- Two satellites are launched stacked. This post on the lower one holds down a separation switch of the upper one until they part.
- It stands on a deck with two M5 threads, 48 mm apart, centred on its axis.
- The joint plane between the craft is 150 mm above that deck; the post must end in it.
- The switch has a 12 mm plunger on the same axis. Free, it stands 6 mm past the joint plane. It switches after 3 mm and can go in 8 mm at most.
- Allow 4 mm of sideways error between the two craft, and 50 N from the plunger.
- A ring wall stands 55 mm from the axis.
- Four a year.

What matters here is one length: the top has to lie in the joint plane, 150 mm above the deck. It then presses the plunger in by 6 mm, twice what the switch needs and 2 mm short of its full travel, so small errors in height do no harm: a post 3 mm low would leave the switch at the point of letting go, and one 2 mm high would drive the plunger to its end.

The stem is 24 mm across. With its 1 mm edge chamfer it still covers the whole 12 mm plunger when the craft are 5 mm out of line. 50 N on that section is about 0.1 MPa, so a thinner stem would be strong enough; the plunger's target sets the size.

I turn it from 6061 bar in one piece with its foot. The foot is a 62 mm disc, 5 mm thick, which holds both screw heads and stays clear of the ring wall. A short cone joins stem and foot, and the heads clear it by nearly 5 mm. The two screw holes are drilled in a jig.

The model, in CadQuery:

```python
"""Striker. Its top lies in the forward separation plane, and presses a switch of the twin."""

import cadquery as cq

RING_H = 150
CLEAR = {3: 3.4, 4: 4.5, 5: 5.5, 6: 6.6, 8: 9}  # ISO 273 clearance holes
NUT_T = 5
STRIKER_D, STRIKER_FLANGE = 24, 62
NUT_FEET = [(-24, 0), (24, 0)]

r, flange = STRIKER_D / 2, STRIKER_FLANGE / 2
result = (
    cq.Workplane("XZ")
    .polyline([(0, 0), (flange, 0), (flange, NUT_T), (r + 3, NUT_T), (r, NUT_T + 3), (r, RING_H - 1), (r - 1, RING_H), (0, RING_H)])
    .close()
    .revolve(360, (0, 0, 0), (0, 1, 0))
    .copyWorkplane(cq.Workplane("XY", origin=(0, 0, NUT_T)))
    .pushPoints(NUT_FEET)
    .hole(CLEAR[5], NUT_T)
)
```
